Please design the ring that clamps a pair of screw bearings in an electric cylinder and holds their shaft seal.

Heights are from the bearings' upper face. The outer ring to be clamped is 52 mm outside and 42 inside; the inner ring, 30 across, turns, and so does a 28 mm spacer above it. The bearing block's 52 mm bore continues up to 7.5, where the block ends in a face with six M5 threads on a 63 circle. Round everything stands the cylinder's 76 mm bore. The seal is 28 × 40 × 7 and faces the piston.

When the leg pulls, the bearings push up with 20.4 kN. A polyurethane bumper, 54 to 72 in diameter, is bonded on top and passes down about 16 kN if the piston overruns, so it needs a seat without projections. There are 180 to make each year.

To be sure that the ring presses on the bearings, its lip is 8 mm long where the bore above them is 7.5 mm deep. The flange then hangs 0.5 mm clear of the block and the screws load the outer ring.

The lip is 51.96 mm in diameter, and its 38 mm bore clears the turning inner ring by 4 mm all round. A seat of 40 mm, 8 mm deep, takes the seal from above; the step down to 38 mm stops it.

The flange is 75 mm across, half a millimetre clear of the cylinder's bore, and 9 mm thick. Counterbores 5.5 mm deep sink the M5 heads below the bumper's seat and leave 3.5 mm of steel. Each screw's share of the pull is 3.4 kN. To keep the rings clamped against it, the screw is tightened to about 7 kN, as is usual for an M5 of class 8.8, and this shears that steel at 7000 / (π × 8.5 × 3.5) = 75 MPa. C45, turned, then counterbored on the mill, is ample.

The part in build123d (millimetres):

```python
"""Bearing retainer. The flange's underside lies on z = 0, and the bearings' upper face on z = -8."""

import math
from build123d import *

CLEAR = {3: 3.4, 4: 4.5, 5: 5.5, 6: 6.6, 8: 9, 10: 11, 12: 13.5}
COUNTERBORE = {3: (6.5, 3.5), 5: (10, 5.5), 6: (11, 6.5), 10: (18, 11), 12: (20, 13)}
LEAD_IN = 0.8  # chamfer on bores and spigots
PILOT_PLAY = 0.04  # off the diameter of a spigot
SEAL_W = 7
THRUST_BEARING = (20, 52, 15)
RETAINER_D, RETAINER_T, RETAINER_LIP, RETAINER_BORE = 75, 9, 8, 38
RETAINER_CIRCLE = 63
RETAINER_SCREWS = 6
SPACER_SEAL_D = 40
DOWN = (Align.CENTER, Align.CENTER, Align.MAX)


def ring(circle, count):
    return [(circle / 2 * math.cos(2 * math.pi * k / count), circle / 2 * math.sin(2 * math.pi * k / count)) for k in range(count)]


def bore(d, depth, lead=0):
    Cylinder(d / 2, depth, align=DOWN, mode=Mode.SUBTRACT)
    if lead:
        Cone(d / 2, d / 2 + lead, lead, align=DOWN, mode=Mode.SUBTRACT)


def counterbored(size, depth):
    bore(CLEAR[size], depth)
    bore(*COUNTERBORE[size])


def top(z, points=((0, 0),)):
    return Locations(*[Pos(x, y, z) for x, y in points])


def turned(*outline):
    """Half a section, as (diameter, z), to revolve about z."""
    with BuildSketch(Plane.XZ, mode=Mode.PRIVATE) as half:
        Polygon(*[(d / 2, z) for d, z in outline], align=None)
    return half.sketch


c, lip = LEAD_IN, THRUST_BEARING[1] - PILOT_PLAY
with BuildPart() as retainer:
    revolve(turned((0, RETAINER_T), (RETAINER_D - 2 * c, RETAINER_T), (RETAINER_D, RETAINER_T - c), (RETAINER_D, 0), (lip, 0), (lip, c - RETAINER_LIP), (lip - 2 * c, -RETAINER_LIP), (0, -RETAINER_LIP)), Axis.Z)
    with top(RETAINER_T):
        bore(SPACER_SEAL_D, SEAL_W + 1, LEAD_IN)
        bore(RETAINER_BORE, RETAINER_T + RETAINER_LIP)
    with top(RETAINER_T, ring(RETAINER_CIRCLE, RETAINER_SCREWS)):
        counterbored(5, RETAINER_T)

result = retainer.part
```
